The vertical drive of a robot stands on the floor plate of its arm, and this upright holds it. Datum: the lift screw's axis, z = 0 on the floor, x forward.

- Drive block: flat back at x −21, 42 mm wide, z 90 to 142; M4 threads at y ±16, z 108 and 134; two 4 mm dowels stand out at y ±16, z 121. Their spacing may stray slightly.
- The motor below it reaches back to x −20.
- Floor: clearance holes for M5, screwed from below, at (−36, ±15) and (−26, ±6).
- A sheet bracket rests on top at z 141, with M3 screws at (−24.5, ±9).
- Two wiring plates go on the back: M3 at y ±8, z 58 and 78.
- Loads on the screw's axis: 225 N up or down.
- The axis should lean by less than 0.02 mm at z 121 under 225 N.
- Room behind ends at x −50, and above z 135, where a cable clamp and a gland's nut hang under the bracket, at x −44. 1,000 a year.

Stiffness decides here, not strength. The 225 N act 31 mm in front of the upright's middle, which makes 7 N m. A steel bar 42 × 20 mm then leans by 7,000 × 121² / (2 × 210,000 × 28,000) = 0.009 mm at the drive block. In aluminium it would be 0.026, over the limit. So it is S235, milled square all round, 141 mm high.

The same 7 N m make only about 3 MPa in the full section.

Four M4 screws pass from behind, with heads sunk 4.5 mm. One dowel enters a round hole and the other a 4 × 5 mm slot that points at it, so their spacing may stray while the block stays upright. The foot has four M5 threads 13 mm deep. M3 threads, 7 mm deep, serve bracket and wiring plates. Zinc plating keeps off rust.

CAD program (OpenSCAD, mm):

```openscad
// Lift stand. x = 0 is the upright's middle, 31 mm behind the lift screw's axis; z = 0 is the floor.

$fn = 96;
eps = 0.01;

function pairs(xs, y) = [for (x = xs, side = [-1, 1]) [x, side * y]];

// by thread size
PITCH = [[3, 0.5], [4, 0.7], [5, 0.8], [8, 1.25], [16, 1.5]];
CLEAR = [[3, 3.4], [4, 4.5], [5, 5.5], [8, 9]];
// counterbores: diameter, depth
SINK = [[3, 6], [4, 7.5], [5, 9.5], [8, 14]];
SUNK = [[3, 3.5], [4, 4.5], [5, 5.5], [8, 8.5]];
DOWEL_D = 4;
DOWEL_HOLE = 6;
// the second dowel of a pair stands in a slot so long, which points at the first
DOWEL_DRILL = 3.8;
DOWEL_SLOT = 5;
PANEL_T = 3;
COVER_WALL = 3;
STEP_H = 147;
BRACKET_T = PANEL_T;
BRACKET_TOP = STEP_H - COVER_WALL;
WING_Z = 68;
WING_SCREWS = [for (z = [-10, 10]) [8, z]];
SUPPORT_W = 42;
SUPPORT_Z = 90;
SUPPORT_SCREWS = [for (z = [18, 44], y = [-16, 16]) [y, z]];
SUPPORT_DOWELS = [for (y = [-16, 16]) [y, 31]];
STAND_T = 20;
STAND_H = BRACKET_TOP - BRACKET_T;
STAND_SCREWS = concat(pairs([-5], 15), pairs([5], 6));
STAND_TOP_SCREWS = pairs([6.5], 9);
STAND_WING_SCREWS = [for (side = [1, -1], s = WING_SCREWS) [side * s[0], WING_Z + s[1]]];

function moved(spots, x = 0, y = 0) = [for (s = spots) [s[0] + x, s[1] + y]];

// Places on a face that looks up.
module above(z, spots) {
    for (s = spots) translate([s[0], s[1], z]) children();
}

module below(z, spots) {
    for (s = spots) translate([s[0], s[1], z]) rotate([180, 0, 0]) children();
}

// Places (y, z) on a face that looks along +x.
module ahead(x, spots) {
    for (s = spots) translate([x, s[0], s[1]]) rotate([0, 90, 0]) children();
}

module behind(x, spots) {
    for (s = spots) translate([x, s[0], s[1]]) rotate([0, -90, 0]) children();
}

// Goes down from the face at z = 0.
module hole(d, depth) {
    translate([0, 0, -depth]) cylinder(d = d, h = depth + eps);
}

// Blind threads; the tap drill goes three pitches further.
module tapped(m, depth) {
    pitch = lookup(m, PITCH);
    hole(m, depth);
    hole(m - pitch, depth + 3 * pitch);
}

module counterbored(m, sink, depth) {
    hole(lookup(m, CLEAR), depth + eps);
    hole(lookup(m, SINK), sink);
}

// For two dowels that stand apart along y: the hole locates, the slot only clocks, so their distance may stray.
module dowel_hole_and_slot(x, spots, thickness) {
    ahead(x, [spots[0]]) hole(DOWEL_D, thickness + eps);
    ahead(x, [spots[1]]) {
        hole(DOWEL_DRILL, thickness + eps);
        hull()
            for (side = [-1, 1])
                translate([0, side * (DOWEL_SLOT - DOWEL_D) / 2, 0]) hole(DOWEL_D, DOWEL_HOLE);
    }
}

module stand() {
    difference() {
        translate([-STAND_T / 2, -SUPPORT_W / 2, 0]) cube([STAND_T, SUPPORT_W, STAND_H]);
        behind(-STAND_T / 2, moved(SUPPORT_SCREWS, 0, SUPPORT_Z)) counterbored(4, lookup(4, SUNK), STAND_T);
        dowel_hole_and_slot(STAND_T / 2, moved(SUPPORT_DOWELS, 0, SUPPORT_Z), STAND_T);
        below(0, STAND_SCREWS) tapped(5, 13);
        behind(-STAND_T / 2, STAND_WING_SCREWS) tapped(3, 7);
        above(STAND_H, STAND_TOP_SCREWS) tapped(3, 7);
    }
}

stand();
```
